Two motor leads leave a small plastic case and must be held and kept from chafing where they pass its end wall.

- The wall is 1.2 mm thick. Its notch is 5 mm wide and 2.5 mm high, open downward; a flat cover closes it from below during assembly.
- The leads are PVC, 1.2 mm across, side by side at 2 mm pitch, centred in the notch. They are threaded through before soldering.
- It may stand out no more than 1 mm from the wall's outer face. Inside, 6.8 mm of width is free.
- It must not slip out either way, and should keep dust out.
- Grease is near; damp air, 0 to 40 °C.
- Quantity: 50,000 a year.

Nitrile rubber tolerates the grease and is soft enough to seal by being squeezed. The neck is as wide as the notch, 5 mm, but 3.1 mm high where the notch has 2.5 mm. Closing the cover compresses it by 0.6 mm, about a fifth, and this tightens it on the leads.

A flange on each side of the wall stops it from sliding through. Both are 6.2 mm wide, 0.6 mm past the notch at each side. The inner one is 1 mm thick, the outer 0.7 mm, so it stays within the 1 mm allowed outside. The neck is 1.3 mm long for easy fitting on the 1.2 mm wall.

The lead holes are 1.2 mm, the size of the leads, at half the neck's height. The underside is flat, to lie on the cover and to part the mould; the holes need a slide with two pins.

The part in CadQuery (millimetres):

```python
"""Grommet. Grips both leads, squeezed between notch and bottom cover; x = 0 is the middle of the wall"""

import cadquery as cq

WALL = 1.2
LEAD_D = 1.2  # PVC on 28 AWG
LEAD_PITCH, NOTCH_W, NOTCH_H, GROMMET_SQUEEZE = 2, 5, 2.5, 0.6
FLANGE, FLANGE_IN_T, FLANGE_OUT_T = 0.6, 1, 0.7  # the grommet's flanges
GROMMET_NECK = WALL + 0.1
UP = (True, True, False)

height = NOTCH_H + GROMMET_SQUEEZE
flange_in = (
    cq.Workplane("XY")
    .box(FLANGE_IN_T, NOTCH_W + 2 * FLANGE, height + FLANGE, centered=UP)
    .edges("|Z")
    .fillet(0.3)
    .translate((-(GROMMET_NECK + FLANGE_IN_T) / 2, 0, 0))
)
flange_out = (
    cq.Workplane("XY")
    .box(FLANGE_OUT_T, NOTCH_W + 2 * FLANGE, height + FLANGE, centered=UP)
    .edges("|Z")
    .fillet(0.3)
    .translate(((GROMMET_NECK + FLANGE_OUT_T) / 2, 0, 0))
)
leads = (
    cq.Workplane("YZ")
    .pushPoints([(-LEAD_PITCH / 2, height / 2), (LEAD_PITCH / 2, height / 2)])
    .circle(LEAD_D / 2)
    .extrude(3, both=True)
)
grommet = (
    cq.Workplane("XY")
    .box(GROMMET_NECK, NOTCH_W, height, centered=UP)
    .union(flange_in)
    .union(flange_out)
    .cut(leads)
)

result = grommet
```
